A prosthetic foot made of two flat springs needs a removable cover that gives it the shape of a right foot.

Datum: the shin's axis, at the springs' sole.

- The springs reach from 83 mm behind to 163 mm ahead and are up to 58 mm wide. They may be propped only behind 44 mm and ahead of 92 mm; between lies an arch that must stay free to bend.
- The heel end is a half round of 23.5 mm radius, 6 mm thick. Its top is flat behind 76 mm; ahead of that it curves up on a radius of 40 mm. It must not lift out in walking.
- At 79 mm height the springs reach 60 mm back and are 46 mm wide.
- The wearer weighs 125 kg.
- The shoe is 315 mm long and 110 mm wide inside.
- It is pulled on and off by hand and gets wet.
- 400 a year.

The cover has to stretch over a foot wider than its ankle opening, so it is rubber, pressed between a left and a right mould half round a last. The last leaves through the ankle. That asks for a thin wall: 2.2 mm, with a 7 mm deep rim at the top for the pull.

The outside is 283 mm long, 98 mm wide and 86 mm high, with five toes, and goes into the shoe.

Inside, the springs touch only two pads 60 mm wide, about 9 mm thick under the heel and 4 mm under the ball. The pads end at the arch, so nothing props the springs there. A ledge 5.5 mm thick reaches over the last 15 mm of the heel spring, 1.5 mm above its end and 0.7 mm above it at the ledge's front, where the spring curves up, and holds the heel down.

The opening is 90 mm long and 52 to 55 mm wide, nearly square at the rear, where the blade rises.

The part in FreeCAD (millimetres):

```python
"""Foot shell. x points to the toe, y to the wearer's left, z up; the origin lies on the floor, 3 mm behind the heel.
The springs' datum, on the shin's axis at their sole, lies at WORN_AT, tilted toe down by WORN_TILT degrees.
HEEL_PLAN, SOLE_PADS and HEEL_CATCH are measured from that datum."""

import math
import FreeCAD as App
import Part
from FreeCAD import Vector

HEEL_PLAN = [(50, 27.8), (10, 27), (-60, 23.5)]  # (x, half width); the heel is a half round
SHELL_H = 86
RIM_T = 7
SHELL_WALL = 2.2  # thin enough to strip off its last
WORN_AT, WORN_TILT, SHELL_PLAY = (97, 1, 7), 1.6, 0.5  # where the foot lies when it is worn: on 9 mm of heel pad and 4 mm of sole
SOLE_PADS, PAD_W = (-44, 92), 60  # the pads end where the arch of the springs begins
HEEL_CATCH = (-68, 7.5, 13)  # a ledge over the heel spring's end: its front, underside and top
SHELL_ROWS = [(0, 22, 256, 2, -21, 21, -26, 12, -48, 31), (4, 11, 265, 2, -29, 29, -33, 24, -55, 38),
              (11, 4, 270, 3, -33, 33, -36, 33, -57, 41), (20, 3, 265, 3, -34, 34, -37, 37, -53, 41),
              (31, 5, 235, 9, -33, 33, -36, 38, -44, 39), (44, 9, 200, 12, -31, 32, -34, 39, -35, 39),
              (56, 12, 172, 11, -30, 32, -33, 39, -30, 38), (68, 16, 151, 9, -30, 32, -32, 39, -28, 37),
              (79, 20, 139, 7, -30, 32, -32, 39, -27, 36), (SHELL_H + 1, 22, 133, 6, -30, 32, -31, 39, -27, 35)]
OPENING, OPENING_R = [(34, -25), (124, -23), (124, 32), (34, 27)], [10, 25, 25, 10]  # square enough at the rear for the blade
TOES = [((215, 16, 22), (275, 20), 11.5, 1.4), ((212, -1, 26), (269, 0), 10.5, 1.1), ((208, -14, 23), (260, -15), 9.5, 1.15),
        ((202, -27, 17), (250, -29), 8.8, 1.2), ((194, -39, 14), (233, -41), 8.5, 1.2)]
WORN = App.Placement(Vector(*WORN_AT), App.Rotation(Vector(0, 1, 0), WORN_TILT))  # the foot in its shell
Z = Vector(0, 0, 1)


def shell_points(z, heel, front, front_y, heel_out, heel_in, waist_out, waist_in, ball_out, ball_in):
    """The shell's outline at one height, from the heel round the outer side."""
    stations = [(0, 0), (0.035, 0.58 * heel_out), (0.14, heel_out), (0.45, waist_out), (0.78, ball_out), (0.94, 0.64 * ball_out + 0.36 * front_y),
                (1, front_y), (0.94, 0.72 * ball_in + 0.28 * front_y), (0.78, ball_in), (0.45, waist_in), (0.14, heel_in), (0.035, 0.58 * heel_in)]
    return [Vector(heel + share * (front - heel), y, z) for share, y in stations]


def shell_loft(wall=0):
    """The shell's outside, or its inside behind an even wall."""
    spacing = [0.0, 1.0, 2.1, 4.6, 7.2, 8.9, 10.2, 11.4, 12.8, 15.4, 17.9, 19.0, 20.0]
    rows, sections = [shell_points(*row) for row in SHELL_ROWS], []
    for k, row in enumerate(rows):
        rising = [b - a for a, b in zip(rows[k - 1], rows[k + 1])] if 0 < k < len(rows) - 1 else [Z] * len(row)
        inward = [up.cross(after - before).normalize() for up, before, after in zip(rising, row[-1:] + row, row[1:] + row)]
        points = [point + (way if k else way + Z) * wall for point, way in zip(row, inward)]
        curve = Part.BSplineCurve()
        curve.interpolate(Points=points, PeriodicFlag=True, Parameters=spacing)
        sections.append(Part.Wire([curve.toShape()]))
    return Part.makeLoft(sections, True, False, False, 8)


def toe(root, tip, radius, flatness):
    """A toe with its nail."""
    centre = Vector(*tip, radius + 0.5)
    way = centre - Vector(*root)
    length = way.Length
    way.normalize()

    angle = math.radians(100)
    end = Part.makeCircle(radius, Vector(0, 0, 0), Z, 0, 100)
    sides = Part.makePolygon([Vector(radius, 0, 0), Vector(-length, 0, 0), Vector(-length, radius + 0.5, 0)])
    back = Part.BSplineCurve()
    back.interpolate(Points=[Vector(-length, radius + 0.5, 0), Vector(-1.8 * radius, radius + 0.3, 0),
                             Vector(radius * math.cos(angle), radius * math.sin(angle), 0)],
                     InitialTangent=Vector(1, 0, 0),
                     FinalTangent=Vector(math.sin(angle), -math.cos(angle), 0))
    profile = Part.Face(Part.Wire([end] + sides.Edges + [back.toShape()]))
    digit = profile.revolve(Vector(0, 0, 0), Vector(1, 0, 0), 360)

    ellipse = Part.Ellipse(Vector(0, 0, 0), 0.55 * radius, 0.45 * radius).toShape()
    nail = Part.Face(Part.Wire([ellipse])).extrude(Vector(0, 0, 4))
    nail_at = App.Placement(Vector(0.12 * radius, 0, radius - 1.3), App.Rotation(Vector(0, 1, 0), 12))
    digit = digit.cut(nail.transformed(nail_at.toMatrix()))

    flatten = App.Matrix()
    flatten.scale(1, flatness, 1)
    across = Z.cross(way)
    place = App.Placement(centre, App.Rotation(way, across, way.cross(across)))
    return digit.transformGeometry(flatten).transformed(place.toMatrix())


def cut_above(shape, z):
    """The part of a shape below a height."""
    return shape.cut(Part.makeBox(400, 300, 100, Vector(-50, -150, z)))


def shell_skin():
    skin = shell_loft()
    for sizes in TOES:
        skin = skin.fuse(toe(*sizes))
    return cut_above(skin, SHELL_H)


def shell_room():
    """The hollow for the springs: pads under heel and ball, a pocket under a ledge for the heel, and the ankle opening."""
    catch, under, over = HEEL_CATCH
    worn = WORN.toMatrix()
    room = cut_above(shell_loft(SHELL_WALL), SHELL_H - RIM_T)

    ledge = Part.makeBox(40, 100, 40, Vector(catch - 40, -50, over - 40))
    room = room.cut(ledge.transformed(worn))
    pocket = Part.makeCylinder(HEEL_PLAN[-1][1] + SHELL_PLAY, under + 1, Vector(HEEL_PLAN[-1][0], 0, -1))
    room = room.fuse(pocket.transformed(worn))
    for x in (SOLE_PADS[0] - 100, SOLE_PADS[1]):
        pad = Part.makeBox(100, PAD_W, 20, Vector(x, -PAD_W / 2, -20))
        room = room.cut(pad.transformed(worn))

    corners = [Vector(x, y, SHELL_H - RIM_T - 3) for x, y in OPENING]
    opening = Part.Face(Part.makePolygon(corners + corners[:1])).extrude(Vector(0, 0, 45))
    for (x, y), radius in zip(OPENING, OPENING_R):
        upright = [e for e in opening.Edges if math.hypot(e.CenterOfMass.x - x, e.CenterOfMass.y - y) < 0.01]
        opening = opening.makeFillet(radius, upright)
    return room.fuse(opening)


result = shell_skin().cut(shell_room())
Part.show(result)
```
